- Carries two vertical tool slides along a beam; 24 a year, in coolant.
- Datum: middle of the width x 0, feed screw's axis y 0 (forward) and z 0 (up); mm.
- Six size 35 roller blocks, M10 on 62 x 82. Two face up at z 603, y -280, x ±195. Four face forward at y -52, x ±245, z ±170.
- Ball nut housing: foot at y 60, four M12 at x ±20, z ±50.
- Two stop plates, 18 thick, close the feed screw's tunnel and meet its end buffers: seats at x ±417, four M10 each at y -20 and 65, z ±96.
- Two oil blocks on the tray: M6 at x ±50, y -275 and -165.
- Four upright size 35 rails, 1000 long: seats at y 113, x ±110 and ±380, centred at z 500.
- Two upright screws at x ±245, y 55. Motor housings, 220 square, stand at z 1135; tail blocks lie from z 301 to 391.
- Beam to clear: front at y -110, sloping back from z 290 to y -250 at z 440; top at z 540, and a ledge below at z -245.
- Load: 8 kN vertically at y 565.

The load hangs well in front of the guides, so the saddle is an angle: an upright slab 145 thick and a 50 mm tray that reaches back over the beam. Six 20 mm gussets tie them. With the upper blocks taking the vertical push, tipping is 8 x 0.845 = 6.8 kN m. Over about 0.75 m between the upper and lowest rails, that is 9 kN a rail.

The slab is hollow, with cells between its ribs. Each upright screw runs in an open channel 160 wide, and the feed screw in a tunnel through the full width, so nut and housing can leave at the end.

It is cast in grey iron 300 from a foam pattern, since 24 a year don't call for core boxes for these cells. It is poured on the face that carries the upright rails. The block pads are milled in two planes square to each other, which set its height and lean without a datum edge.

CAD program (build123d, mm):

```python
"""Saddle. Here y runs from the beam's rear face and z from the floor, so the feed screw's axis lies at y 585, z 1415."""

import math
from dataclasses import dataclass
from functools import cache
from build123d import *

RIB = 20
CORNER = 15
SEAT_HALF, SHOULDER_CLEAR, BLOCK_PAD = 30, 1.5, 55  # half widths of the pads for rails and blocks, room over a shoulder
WEDGE = (150, 18, 10)
WEDGE_TAPER = 10
WEDGE_PITCH = 320
WEDGE_SCREWS, GROOVE_DEEP, GROOVE_RELIEF, GROOVE_WALL = [(x, -8.5) for x in (-45, 45)], 7, 1, 10
REAMER_UNDER = 0.01
DOWEL_HOLE = {10: 24, 16: 32}
PITCH = {6: 1, 8: 1.25, 10: 1.5, 12: 1.75, 16: 2, 20: 2.5, 24: 3, 30: 3.5}  # ISO 261 coarse
CLEAR = {6: 6.6, 8: 9, 10: 11, 12: 13.5, 16: 17.5, 24: 26}  # ISO 273 medium
HEAD = {6: 10, 8: 13, 10: 16, 12: 18, 16: 24, 24: 36}  # ISO 4762


@dataclass(frozen=True)
class Guide:
    """A flanged roller guide to DIN 645."""
    width: float
    height: float
    waist: float
    pitch: float
    screw: int
    hole: tuple  # diameter, counterbore, its depth
    top: float
    gap: float
    block: tuple  # length over the caps, steel length, flange width, body width, flange thickness
    pattern: tuple  # along, across
    thread: int
    grip: float  # iron under the heads of the block screws


G35 = Guide(34, 30.2, 24, 40, 8, (9, 14, 12), 48, 6.5, (124, 79, 100, 68, 13), (62, 82), 10, 33)


@dataclass(frozen=True)
class Feed:
    """A ball screw with its DIN 69051 nut, and what is sized by it."""
    d: float
    lead: float
    journal: float
    seat: float  # outside of the bearings
    tail_bearing: float  # width of the 6207 or 6206
    groove: float  # DIN 471
    nut: tuple  # body diameter, body length, flange diameter, flange thickness, over the flats
    nut_circle: float
    nut_screw: int
    housing: tuple  # width, axis to foot, screws across
    cover: float
    cover_circle: float
    nose: float  # of the buffer
    lock_nut: float
    tail: tuple  # width, axis to foot, screws across
    tail_screw: tuple  # thread, iron under the head
    seal: tuple  # DIN 3760: shaft, outside, width
    motor_face: float


F50 = Feed(50, 10, 35, 72, 17, 33, (75, 79, 110, 16, 85), 93, 10, (140, 60, 100), 106, 88, 74, 52, (160, 100, 116), (16, 45), (45, 62, 8), -185)
F40 = Feed(40, 12, 30, 62, 16, 28.6, (63, 69, 93, 14, 70), 78, 8, (120, 106, 84), 94, 78, 60, 45, (140, 60, 104), (12, 30), (40, 52, 7), -200)
COVER_FACE = 16
BUFFER_L = 30
REACH = COVER_FACE + BUFFER_L
HOUSING_PITCH = 40
HOUSING_GRIP = 32
TAIL_T = 90
TAIL_SCREWS = (24, 66)
TAIL_STOP = 6  # height of the ledge behind a tail block, which takes the buffer's force
BRACKET = 200
PLATE_T = 35
PLATE_SCREWS = [(x, y) for x in (-96, 96) for y in (-75, 28)]
PLATE_DOWELS = [(x, -24) for x in (-96, 96)]
BEAM_TOP = 1955
TOP_DEPTH = 335
KNEES = (1855, 1705)
SKIN = 30
POCKET_R = 10
X_TRAVEL, Y_TRAVEL, Z_TRAVEL, OVERTRAVEL = 1230, 900, 400, 10  # working strokes, and the room from each end to its buffer
X_STROKE, Y_STROKE, Z_STROKE = (t + 2 * OVERTRAVEL for t in (X_TRAVEL, Y_TRAVEL, Z_TRAVEL))
Z_RAIL_L = 1000
TOP_RAIL, FRONT_SEAT, FRONT_RAILS, X_SCREW_Z = (305, 1970), 485, (1245, 1585), 1415
Z_AXES, Z_RAIL_X, Z_RAIL_AT, Z_SEAT, Z_SCREW = (-245, 245), 135, 1915, 698, (640, 2385)
X_BLOCKS = (195, 245)
SADDLE_AT = -157
SADDLE_HALF, SADDLE_REAR, SLAB_Y, SLAB_Z = 445, 200, (545, 690), (1185, 2510)
TRAY_Z, TRAY_FLOOR, GUSSETS, GUSSET_Y = (2008, 2162), 2058, (85, 303, 435), 510
GUSSET_WINDOW = [(483, 2224), (483, 2408), (320, 2224)]
SADDLE_PANELS = [[(545, 2168), (545, 2475), (520, 2475), (255, 2168)], [(237, 2045), (545, 2045), (545, 2135), (237, 2135)], [(580, 1530), (652, 1530), (652, 2490), (580, 2490)]]
SLAB_HOLES, TRAY_HOLES, SMALL_HOLE = [(605, 2404 - 168 * k) for k in range(6)], [(265, 2100), (356, 2100)], 52
TRAY_WINDOW, TRAY_PORTS = ((130, 260), 2116), (0, 369)
TOP_RECESS, BOSS_HALF = ((100, 290), (SADDLE_REAR, 375)), 115
CHANNEL_HALF, CHANNEL_Y, TUNNEL_HALF, TUNNEL_Y, NUT_WINDOW = 80, 575, 80, 655, ((-95, -42), (1350, 1405))
STOP_HALF = 110
STOP_Y = (548, 668)
STOP_T = 18
STOP_PLAY = 3
STOP_SCREWS, STOP_X = [(y, z) for y in (565, 650) for z in (-96, 96)], SADDLE_HALF - OVERTRAVEL - STOP_T
SADDLE_EYES = [(x, 590) for x in (-70, 70)]
X_LOCK = 1210
Z_LOCK = 1600
LOCK_PITCH = 50
LOCK_Y = 672
MANIFOLD_SCREWS = [(-50, 0), (50, 0)]
JUNCTION = Pos(0, 310, TRAY_FLOOR)  # shares the unmetered main among the manifolds of saddle and slides
SADDLE_MANIFOLD = Pos(0, 420, TRAY_FLOOR)
OUTLETS = 16
TRAY_DRAIN = 480
WAYS = {"+X": (1, 0, 0), "-X": (-1, 0, 0), "+Y": (0, 1, 0), "-Y": (0, -1, 0), "+Z": (0, 0, 1), "-Z": (0, 0, -1)}


def across(y):
    """The plane at y, with x and z as its coordinates; it faces the rear."""
    return Plane.XZ.offset(-y)


def about(middle, half):
    return middle - half, middle + half


def window(u, v, r=0, mode=Mode.ADD):
    with Locations((sum(u) / 2, sum(v) / 2)):
        RectangleRounded(u[1] - u[0], v[1] - v[0], r, mode=mode) if r else Rectangle(u[1] - u[0], v[1] - v[0], mode=mode)


def outline(points, r=0):
    face = Face(Wire.make_polygon(points))
    add(face.fillet_2d(r, face.vertices()) if r else face)


def circles(points, d):
    with Locations(*points):
        Circle(d / 2)


def block(x, y, z, mode=Mode.ADD):
    with Locations((x[0], y[0], z[0])):
        Box(x[1] - x[0], y[1] - y[0], z[1] - z[0], align=Align.MIN, mode=mode)


def turned(profile):
    """A round piece from its (radius, z) section."""
    with BuildPart() as piece:
        with BuildSketch(Plane.XZ):
            outline(profile)
        revolve(axis=Axis.Z)
    return piece.part


def tapped(places, along, m, deep):
    return {"holes": [tuple(p) for p in places], "along": along, "d": round(m - PITCH[m], 1), "depth": deep + 3 * PITCH[m], "tap": m, "tap_depth": deep}


def drilled(places, along, d, depth, **more):
    return {"holes": [tuple(p) for p in places], "along": along, "d": d, "depth": depth, **more}


def dowelled(places, along, d, upper=0):
    """Dowel holes, drilled and reamed at once through the upper piece and into the lower when the joint has been aligned."""
    return drilled(places, along, d - REAMER_UNDER, upper + DOWEL_HOLE[d], together=True)


def sunk(places, along, m, depth, grip):
    """Clearance holes whose counterbores leave `grip` under the screws' heads."""
    return drilled(places, along, CLEAR[m], depth, counterbore=(HEAD[m] + 2, depth - grip))


def drill(table):
    """Cuts the holes of a table into the part that is being built."""
    tools = []
    for row in table:
        r, depth = row["d"] / 2, row["depth"]
        wide, deep = (row["tap"], row["tap_depth"]) if "tap" in row else row.get("counterbore", (row["d"], depth))
        tool = turned([(0, 0), (wide / 2, 0), (wide / 2, deep), *[(r, deep), (r, depth)] * (deep < depth), (0, depth)])
        tools += [tool.moved(Plane(p, z_dir=WAYS[row["along"]]).location) for p in row["holes"]]
    add(tools, mode=Mode.SUBTRACT)


def heading(frame, *local):
    """The name of a direction that is given in the frame."""
    v = (frame * Pos(*local)).position - frame.position
    return next(name for name, w in WAYS.items() if v.dot(Vector(w)) > 0.9)


X_RAILS = [Plane((0, *TOP_RAIL), (1, 0, 0), (0, 0, 1)), *[Plane((0, FRONT_SEAT, z), (1, 0, 0), (0, 1, 0)) for z in FRONT_RAILS]]
Z_RAILS = [Plane((x + s * Z_RAIL_X, Z_SEAT, Z_RAIL_AT), (0, 0, -s), (0, 1, 0)) for x in Z_AXES for s in (-1, 1)]
SADDLE_BLOCKS = [Pos(s * X_BLOCKS[k > 0], 0, 0) * rail.location for k, rail in enumerate(X_RAILS) for s in (-1, 1)]
TOP_PAD = TOP_RAIL[1] + G35.top
FRONT_PAD = FRONT_SEAT + G35.top
X_SCREW_Y, X_SHOULDER = FRONT_SEAT + BRACKET / 2, -X_TRAVEL / 2 - SADDLE_HALF - REACH
X_DRIVE = Plane((X_SHOULDER, X_SCREW_Y, X_SCREW_Z), (0, 0, -1), (1, 0, 0)).location
Z_DRIVES = [Plane((x, *Z_SCREW), (-1, 0, 0), (0, 0, -1)).location for x in Z_AXES]
X_NUT = SADDLE_AT - F50.nut[1] / 2 - X_SHOULDER
Z_TAIL = REACH + Z_STROKE + F40.nut[1] + F40.nut[3] + BUFFER_L
X_NUT_PAD = X_SCREW_Y + F50.housing[1]
Z_TAIL_PAD, Z_PLATE_PAD = Z_SCREW[0] - F40.tail[1], Z_SCREW[1] - F40.motor_face - PLATE_T
Z_TAIL_SPAN = (Z_SCREW[1] - Z_TAIL - TAIL_T, Z_SCREW[1] - Z_TAIL + RIB)


def on(frames, points):
    """The points, given in each of the frames."""
    return [frame * Pos(*p) for frame in frames for p in points]


def spots(frames, points):
    return [tuple(round(v, 3) for v in place.position) for place in on(frames, points)]


def rail_holes(g, length, z=0):
    count = round(length / g.pitch)
    return [((k - (count - 1) / 2) * g.pitch, 0, z) for k in range(count)]


def wedge_places(g, length):
    count = round(length / WEDGE_PITCH)
    return [((k - (count - 1) / 2) * length / count, -g.width / 2, 0) for k in range(count)]


def wedge_holes(g, length, z):
    return [(x + u, y + v, z) for x, y, _ in wedge_places(g, length) for u, v in WEDGE_SCREWS]


def wedge_back(z):
    """The wedge's width at a height over the rail's seat."""
    return WEDGE[1] - (WEDGE[2] / 2 - z) * math.tan(math.radians(WEDGE_TAPER))


def groove_section(g, top):
    """The wedges' groove runs a little way under the rail, so that they press on the rail alone."""
    side = -g.width / 2
    return [(side + GROOVE_RELIEF, top), (side + GROOVE_RELIEF, -GROOVE_DEEP), *[(side - wedge_back(z), z) for z in (-GROOVE_DEEP, top)]]


def seat_span(g):
    return -g.width / 2 - WEDGE[1] - GROOVE_WALL, SEAT_HALF


def rail_taps(rails, g, length, deep):
    frames = [r.location for r in rails]
    down = heading(frames[0], 0, 0, -1)
    return [tapped(spots(frames, rail_holes(g, length)), down, g.screw, deep), tapped(spots(frames, wedge_holes(g, length, -GROOVE_DEEP)), down, 6, 12)]


def block_holes(g, above):
    return [(i * g.pattern[0] / 2, j * g.pattern[1] / 2, g.top + above) for i in (-1, 1) for j in (-1, 1)]


def housing_holes(f, nut, above=0):
    return [(i * f.housing[2] / 2, f.housing[1] + above, nut + (f.nut[1] + j * HOUSING_PITCH) / 2) for i in (-1, 1) for j in (-1, 1)]


def housing_dowels(f, nut, above=0):
    return [(i * f.housing[2] / 2, f.housing[1] + above, nut + f.nut[1] / 2) for i in (-1, 1)]


def housing_fixing(drive, f, nut, thick):
    """Screws and dowels for a nut housing, through a casting of that thickness."""
    down = heading(drive, 0, -1, 0)
    return [
        sunk(spots([drive], housing_holes(f, nut, thick)), down, 12, thick, HOUSING_GRIP),
        drilled(spots([drive], housing_dowels(f, nut, thick)), down, 8, thick, counterbore=(CLEAR[12], thick - HOUSING_GRIP)),  # pilot holes
        dowelled(spots([drive], housing_dowels(f, nut, HOUSING_GRIP)), down, 10, HOUSING_GRIP),
    ]


def tail_holes(f, tail, above=0):
    return [(i * f.tail[2] / 2, above - f.tail[1], tail + z) for i in (-1, 1) for z in TAIL_SCREWS]


def rail_seat(g, length, rise):
    """A raised pad with a shoulder and a groove for the wedges, both of which stay under the blocks."""
    (edge, _), top = seat_span(g), g.gap - SHOULDER_CLEAR
    with BuildPart() as pad:
        with BuildSketch(Plane.YZ):
            outline([(edge, -rise), (edge, top), *groove_section(g, top)[:0:-1], (GROOVE_RELIEF - g.width / 2, 0), (g.width / 2, 0), (g.width / 2, top), (SEAT_HALF, top), (SEAT_HALF, -rise)])
        extrude(amount=length / 2, both=True)
    return pad.part


def rail_seats(rails, g, length, rise):
    return [rail_seat(g, length, rise).moved(rail.location) for rail in rails]


SADDLE_HOLES = [
    sunk(spots(SADDLE_BLOCKS[:2], block_holes(G35, TRAY_FLOOR - TOP_PAD)), "-Z", 10, TRAY_FLOOR - TOP_PAD, G35.grip),
    sunk(spots(SADDLE_BLOCKS[2:], block_holes(G35, CHANNEL_Y - FRONT_PAD)), "-Y", 10, CHANNEL_Y - FRONT_PAD, G35.grip),
    *housing_fixing(Pos(-SADDLE_AT, 0, 0) * X_DRIVE, F50, X_NUT, SLAB_Y[1] - X_NUT_PAD),
    *rail_taps(Z_RAILS, G35, Z_RAIL_L, 20),
    tapped(spots(Z_DRIVES, tail_holes(F40, Z_TAIL)), "-Y", F40.tail_screw[0], 24),
    tapped(spots(Z_DRIVES, [(*p, F40.motor_face + PLATE_T) for p in PLATE_SCREWS]), "-Z", 12, 26),
    dowelled(spots(Z_DRIVES, [(*p, F40.motor_face + PLATE_T) for p in PLATE_DOWELS]), "-Z", 10),
    tapped(spots([SADDLE_MANIFOLD, JUNCTION], MANIFOLD_SCREWS), "-Z", 6, 14),
    tapped([(*p, SLAB_Z[1]) for p in SADDLE_EYES], "-Z", 20, 40),
    *[tapped([(s * STOP_X, y, X_SCREW_Z + z) for y, z in STOP_SCREWS], way, 10, 20) for s, way in ((-1, "+X"), (1, "-X"))],
    *[tapped([(s * SADDLE_HALF, LOCK_Y, z) for z in (X_LOCK, X_LOCK + LOCK_PITCH, *range(Z_LOCK, BEAM_TOP, LOCK_PITCH))], way, 12, 20) for s, way in ((-1, "+X"), (1, "-X"))],
]
STOP_SEAT = (SLAB_Y[0], STOP_Y[1] + STOP_PLAY), about(X_SCREW_Z, STOP_HALF + STOP_PLAY)


@cache
def saddle_casting():
    """Its top pads set its height and roll, and the front pads, milled square to them, its place and lean; so its blocks need no datum edge."""
    axis, tunnel = Z_AXES[1], about(X_SCREW_Z, TUNNEL_HALF)
    ribs = [Plane.YZ.offset(x - RIB / 2) for x in GUSSETS]
    columns = [about(0, axis - CHANNEL_HALF - RIB), (axis + CHANNEL_HALF + RIB, SADDLE_HALF - RIB)]
    levels = [(SLAB_Z[0] + RIB, tunnel[0] - RIB), (tunnel[1] + RIB, 1975), (1995, SLAB_Z[1] - 35)]
    with BuildPart() as saddle:
        block((0, SADDLE_HALF), SLAB_Y, SLAB_Z)  # the upright slab, and the tray that reaches back over the beam
        block((0, SADDLE_HALF), (SADDLE_REAR, SLAB_Y[0]), (TRAY_Z[0], TRAY_FLOOR))
        block((0, SADDLE_HALF), (SADDLE_REAR, SADDLE_REAR + RIB), TRAY_Z)
        with BuildSketch(*ribs):
            outline([(SADDLE_REAR, TRAY_Z[0]), (SADDLE_REAR, TRAY_Z[1]), (GUSSET_Y, SLAB_Z[1]), (SLAB_Y[0], SLAB_Z[1]), (SLAB_Y[0], KNEES[1]), (TOP_DEPTH + 50, KNEES[0] + 22), (TOP_DEPTH + 50, TRAY_Z[0])])
        extrude(amount=RIB)
        block(about(axis, BOSS_HALF), SLAB_Y, (SLAB_Z[1], Z_PLATE_PAD))  # boss under the Z motor housing
        for z in FRONT_RAILS:
            block(about(X_BLOCKS[1], BLOCK_PAD), (FRONT_PAD, SLAB_Y[0]), about(z, BLOCK_PAD))
        block(*TOP_RECESS, (TRAY_Z[0], TOP_PAD), Mode.SUBTRACT)

        with BuildSketch(*ribs):
            outline(GUSSET_WINDOW, CORNER)
        extrude(amount=RIB, mode=Mode.SUBTRACT)
        with BuildSketch(ribs[-1]):
            window((448, 512), (TRAY_FLOOR + 5, 2116), 5)
        extrude(amount=RIB, mode=Mode.SUBTRACT)
        with BuildSketch(Plane.YZ):  # the oil lines pass through the gussets
            circles(TRAY_HOLES, SMALL_HOLE)
        extrude(amount=SADDLE_HALF, mode=Mode.SUBTRACT)
        with BuildSketch(Plane.XY.offset(TRAY_Z[0])):  # and down to the X blocks
            window(about(0, 3 * OUTLETS), about(TRAY_DRAIN, RIB), CORNER)
        extrude(amount=TRAY_FLOOR - TRAY_Z[0], mode=Mode.SUBTRACT)
        with BuildSketch(Plane.YZ.offset(SADDLE_HALF)):
            for points in SADDLE_PANELS:
                outline(points, 5)
        extrude(amount=-6, mode=Mode.SUBTRACT)
        with BuildSketch(Plane.YZ.offset(SADDLE_HALF)):
            circles([*SLAB_HOLES, (SLAB_HOLES[0][0], sum(levels[0]) / 2)], SMALL_HOLE - 4)
        extrude(amount=-RIB - CORNER, mode=Mode.SUBTRACT)
        with BuildSketch(across(SADDLE_REAR)):
            window(TRAY_WINDOW[0], (TRAY_FLOOR, TRAY_WINDOW[1]), 5)
            circles([(x, (TRAY_FLOOR + TRAY_WINDOW[1]) / 2) for x in TRAY_PORTS], SMALL_HOLE)
        extrude(amount=-RIB, mode=Mode.SUBTRACT)

        with BuildSketch(across(SLAB_Y[0] + RIB)):  # cells of the slab
            for x in columns:
                for z in levels:
                    window(x, z, CORNER)
        extrude(amount=SLAB_Y[0] + RIB + SKIN - SLAB_Y[1], mode=Mode.SUBTRACT)
        with BuildSketch(across(SLAB_Y[1])):
            for z in levels:
                window(about(0, 50), (z[0] + CORNER, z[1] - CORNER), RIB)
        extrude(amount=SKIN, mode=Mode.SUBTRACT)
        with BuildSketch(Plane.XY.offset(SLAB_Z[0])):  # channel for the Z screw
            window(about(axis, CHANNEL_HALF), (CHANNEL_Y, SLAB_Y[1] + CORNER), 4)
        extrude(amount=Z_PLATE_PAD - SLAB_Z[0], mode=Mode.SUBTRACT)
        block(about(axis, CHANNEL_HALF), (CHANNEL_Y, TUNNEL_Y + RIB), about(X_SCREW_Z, TUNNEL_HALF + RIB))
        block(about(axis, CHANNEL_HALF), (CHANNEL_Y, Z_TAIL_PAD), Z_TAIL_SPAN)
        block(about(axis, CHANNEL_HALF), (CHANNEL_Y, Z_TAIL_PAD + TAIL_STOP), (Z_TAIL_SPAN[0] - RIB, Z_TAIL_SPAN[0]))
        block((STOP_X - SKIN, SADDLE_HALF - RIB), SLAB_Y, about(X_SCREW_Z, STOP_HALF + STOP_PLAY + RIB))
        block((STOP_X, SADDLE_HALF), *STOP_SEAT, Mode.SUBTRACT)
        with BuildSketch(Plane.YZ):  # tunnel for the X screw: with a stop plate off, a key reaches the nut, and nut and housing run out at the end
            window((FRONT_SEAT, TUNNEL_Y), tunnel, 4)
        extrude(amount=SADDLE_HALF, mode=Mode.SUBTRACT)
        block((0, F50.nut[1] / 2), (X_NUT_PAD, TUNNEL_Y), tunnel)
        mirror(about=Plane.YZ)
        with BuildSketch(across(SLAB_Y[1])):  # window over the nut's oil fitting
            window(*NUT_WINDOW, POCKET_R)
        extrude(amount=SLAB_Y[1] - TUNNEL_Y, mode=Mode.SUBTRACT)
        add(rail_seats(Z_RAILS, G35, Z_RAIL_L, 15))
    return saddle.part


with BuildPart() as saddle:
    add(saddle_casting())
    drill(SADDLE_HOLES)

result = saddle.part
```
